- Takes the torque of a servo's first reduction wheel to the second one.
- Runs free on a fixed, hardened 3 mm pin at up to 3,600 rpm, greased once for life.
- Heights from the gearbox floor: a brass thrust face below at 0.3 mm, another gear on the same pin above at 4.5 mm.
- The first wheel, 1.2 mm thick, sits at the lower end and must turn with it.
- The second wheel: 53 teeth, module 0.4, 20°, profile shift −0.45, axis 13 mm away, teeth from 2.0 to 4.0 mm. The ratio is 53:12.
- Torque at stall: 0.15 N·m, for a few seconds.
- 50,000 a year.

Twelve teeth at module 0.4 leave little metal round a 3 mm pin. A shift of +0.45 helps: the root circle grows to 4.16 mm, which leaves 0.55 mm of wall round a 3.05 mm bore. It also matches the wheel's shift, so the centres stay at 13 mm.

The tooth force is 0.15 / 0.0024 = 63 N, and the bore runs fast on a hard pin. I use stainless 420, hardened.

The length is 4 mm, which leaves 0.1 mm of play at each end. The piece is hobbed from end to end. Over the lowest 1.2 mm the teeth are then ground down to 4.8 mm, and these stubs press into a matching toothed bore in the wheel. They carry the torque on their flanks, so the grip can be light and the thin bore stays round. Bore and stubs are ground in one holding, to keep the wheel true to the pin.

CAD program (build123d, mm):

```python
"""Pinion 1. z = 0 is its lower end, 0.4 mm above the gearbox floor."""

import functools
import math
from collections import namedtuple
from build123d import *

LEAD_IN = 0.3
Gear = namedtuple("Gear", "module teeth shift tip")
PRESSURE_ANGLE = 20
PINION_1 = Gear(0.4, 12, 0.45, 5.9)
BACKLASH = 0.03  # off each gear's teeth
WHEEL_1_FACE = 1.2
PINION_1_L = 4
EDGE = 0.15  # chamfer of the small turned pieces
Stub = namedtuple("Stub", "d pilot tight")  # a pinion's teeth, ground down, press into its wheel's toothed bore
STUB_1 = Stub(4.8, 4.3, 0.02)
SPINDLE_BORE = 3.05


def polar(r, radians):
    return r * math.cos(radians), r * math.sin(radians)


@functools.cache
def tooth_gaps(gear):
    """What the hob takes away: a ring round involute teeth, one of which stands on +x."""
    pitch_r, angle, step = gear.module * gear.teeth / 2, math.radians(PRESSURE_ANGLE), 2 * math.pi / gear.teeth
    base_r, root_r, tip_r = pitch_r * math.cos(angle), pitch_r + gear.module * (gear.shift - 1.25), gear.tip / 2 + 0.02
    at_pitch = (gear.module * (math.pi / 2 + 2 * gear.shift * math.tan(angle)) - BACKLASH) / (2 * pitch_r)

    def half_tooth(r):
        roll = math.acos(min(base_r / r, 1))
        return at_pitch + (math.tan(angle) - angle) - (math.tan(roll) - roll)

    start = max(root_r, base_r)
    radii = [start + (tip_r - start) * (k / 4) ** 1.5 for k in range(5)]
    with BuildLine() as tooth:
        for side in (-1, 1):
            flank = Spline(*[polar(r, side * half_tooth(r)) for r in radii])
            if root_r < base_r:
                Line(polar(root_r, side * half_tooth(start)), flank @ 0)
        Line(polar(tip_r, -half_tooth(tip_r)), flank @ 1)
        ThreePointArc(*[polar(root_r, a) for a in (half_tooth(start), step / 2, step - half_tooth(start))])
    teeth = Wire([edge.rotate(Axis.Z, math.degrees(k * step)) for k in range(gear.teeth) for edge in tooth.edges()])
    return Face(Wire.make_circle(tip_r + 1), [teeth])


def half_section(bore, steps, edge=EDGE):
    """Half the section of a turned piece whose steps (diameter, top) rise from z = 0; outer corners are chamfered."""
    points, z0 = [(bore / 2, 0)], 0
    for k, (d, z1) in enumerate(steps):
        below, above = steps[k - 1][0] if k else 0, steps[k + 1][0] if k + 1 < len(steps) else 0
        cut = lambda other: 0 if 0.3 < d - other < 2 * edge + 0.5 else min(edge, (z1 - z0) / 3, (d - other) / 2)  # a narrow shoulder stays whole
        points += [(d / 2 - cut(below), z0), (d / 2, z0 + cut(below))] if d > below else [(d / 2, z0)]
        points += [(d / 2, z1 - cut(above)), (d / 2 - cut(above), z1)] if d > above else [(d / 2, z1)]
        z0 = z1
    points.append((bore / 2, z0))
    return [p for p, q in zip(points, [None, *points]) if q is None or math.dist(p, q) > 1e-6]


def turned(bore, steps, edge=EDGE, mouths=(0, 0)):
    """mouths: the diameters to which the bore is countersunk, below and above."""
    (r, _), *outside, (_, top) = half_section(bore, steps, edge)
    below, above = [[(d / 2, z), (r, z + way * (d / 2 - r))] if d else [(r, z)] for d, z, way in zip(mouths, (0, top), (1, -1))]
    with BuildSketch(Plane.XZ) as section:
        Polygon(*below[::-1], *outside, *above, align=None)
    return section.sketch


def mouth(bore):
    return bore + 2 * LEAD_IN


PINION_1_STEPS = [(STUB_1.d, WHEEL_1_FACE), (PINION_1.tip, PINION_1_L)]

with BuildPart() as pinion:
    revolve(turned(SPINDLE_BORE, PINION_1_STEPS, mouths=(0, mouth(SPINDLE_BORE))), Axis.Z)
    extrude(tooth_gaps(PINION_1), PINION_1_L, mode=Mode.SUBTRACT)

result = pinion.part
```
